A 150 °C plate and the well above it sit close to mains wiring and circuit boards. Design the hood that keeps the heat in. Datum: middle of the plate's top, x right, y back.

It stands on an insulating pad at z -16; the well's flange is above at z 34.5. The plate is 7.5 thick, 164 wide, from y -75 to 69, with 45° corners; its back edge is cut in to y 55 for |x| under 30. The well's wall is up to 159 x 102 outside, with 10.6 mm columns at x ±52, y ±60. Cut-outs stand on the plate's front ledge up to z 22, from x -50 to 50, and a service engineer must reach a reset button at x 0, y -64 from above. Leads leave low in front at x ±17, the sensor's at the left at y 0.

Outside, keep within x ±92 and in front of y 75 at the inlet (|x| under 25); the front limit is y -85. Nothing loads it. 2,400 a year.

Bio-soluble fibre board stands the heat, holds its own shape and can be routed, with dust extraction, so no mould is needed. Refractory ceramic fibre would do the same, but its dust is classed as a carcinogen, so the order must say bio-soluble. All pockets open downwards, which allows one set-up with the underside up. Inside corners are R6.5 to suit a stout cutter.

The hood is 50 mm tall and ends 0.5 mm below the flange. Its outline follows the plate's at 9 mm: 1.5 mm of air and 7.5 mm of board. At the inlet this ends at y 64, clear of the wires.

Inside are three stepped rooms. One for the plate reaches 3 mm above it. One for the cut-outs goes up to z 28, over their terminals. An opening for the well's wall and columns goes right through. The rest stays solid board.

Two doors in front, 13 mm wide and 6 mm high, pass the leads, and one at the left passes the sensor. A 6 mm port over the reset button admits a thin rod once the well is taken out of the case.

The part in build123d (millimetres):

```python
"""Insulation jacket. Hood of bio-soluble fibre board round collar, plate and cut-outs, from the pad to the collar's flange."""

from build123d import *

DECK = 82
FLOOR = 10  # the housing's rim, on its feet
WELL = (153, 96)
WELL_DEPTH = 50
NECK = (WELL[0] + 5, WELL[1] + 5)
KERB = 1.5  # the well's rim stands so far above the case's deck
COLUMNS = [(x, y) for x in (-52, 52) for y in (-60, 60)]
PLATE_W = 164
PLATE_FRONT = -75
PLATE_BACK = 69
PLATE_SIDE = 110
PLATE_BAY = 60
LEAD_WAYS = (-17, 17)
PAD_T, JACKET_H, JACKET_WALL, JACKET_GAP, JACKET_R, PLATE_ROOM, CUT_OUT_ROOM, DOOR_H, RESET_PORT = 6, 50, 7.5, 1.5, 6.5, 3, 28, 6, 6
CUT_OUT_AT = (0, -64)
SHEET = 1.52
UP = (Align.CENTER, Align.CENTER, Align.MIN)
PLATE_Z = DECK + KERB - WELL_DEPTH
PAD_TOP = FLOOR + SHEET + PAD_T - PLATE_Z


def plate_outline(out=0):
    half, side, bay = PLATE_W / 2, PLATE_SIDE / 2, PLATE_BAY / 2
    right = [(half + side + PLATE_FRONT, PLATE_FRONT), (half, -side), (half, side), (half + side - PLATE_BACK, PLATE_BACK),
             (bay + PLATE_BACK - side, PLATE_BACK), (bay, side)]
    with BuildSketch() as outline:
        Polygon(*right, *[(-x, y) for x, y in reversed(right)], align=None)
        if out:
            offset(amount=out, kind=Kind.INTERSECTION)
        fillet(outline.vertices(), 5 + out)
    return outline.sketch


def jacket_opening():
    with BuildSketch() as opening:
        RectangleRounded(NECK[0] + 2 * JACKET_GAP + 1, NECK[1] + 2 * JACKET_GAP + 1, JACKET_R)
        for x, y in COLUMNS[1::2]:
            with Locations((x, 0)):
                SlotCenterToCenter(2 * y, 2 * JACKET_R, rotation=90)
    return opening.sketch


def cut_out_room():
    with BuildSketch() as room:
        with Locations((0, PLATE_FRONT - JACKET_GAP)):
            RectangleRounded(2 * (COLUMNS[-1][0] + JACKET_R), 32, JACKET_R, align=(Align.CENTER, Align.MIN))
    return room.sketch


floor = Plane.XY.offset(PAD_TOP)
with BuildPart() as jacket:
    extrude(floor * plate_outline(JACKET_GAP + JACKET_WALL), amount=JACKET_H)
    for room, top in ((jacket_opening(), PAD_TOP + JACKET_H), (plate_outline(JACKET_GAP), PLATE_ROOM), (cut_out_room(), CUT_OUT_ROOM)):
        extrude(floor * room, amount=top - PAD_TOP, mode=Mode.SUBTRACT)
    with Locations(*[(x, PLATE_FRONT, PAD_TOP) for x in LEAD_WAYS]):  # doors for the leads
        Box(2 * JACKET_R, 3 * JACKET_WALL, DOOR_H, align=UP, mode=Mode.SUBTRACT)
    with Locations((-PLATE_W / 2, 0, PAD_TOP)):  # and for the sensor
        Box(3 * JACKET_WALL, 2 * JACKET_R, PLATE_ROOM - PAD_TOP, align=UP, mode=Mode.SUBTRACT)
    with Locations(CUT_OUT_AT):
        Hole(RESET_PORT / 2)

result = jacket.part
```
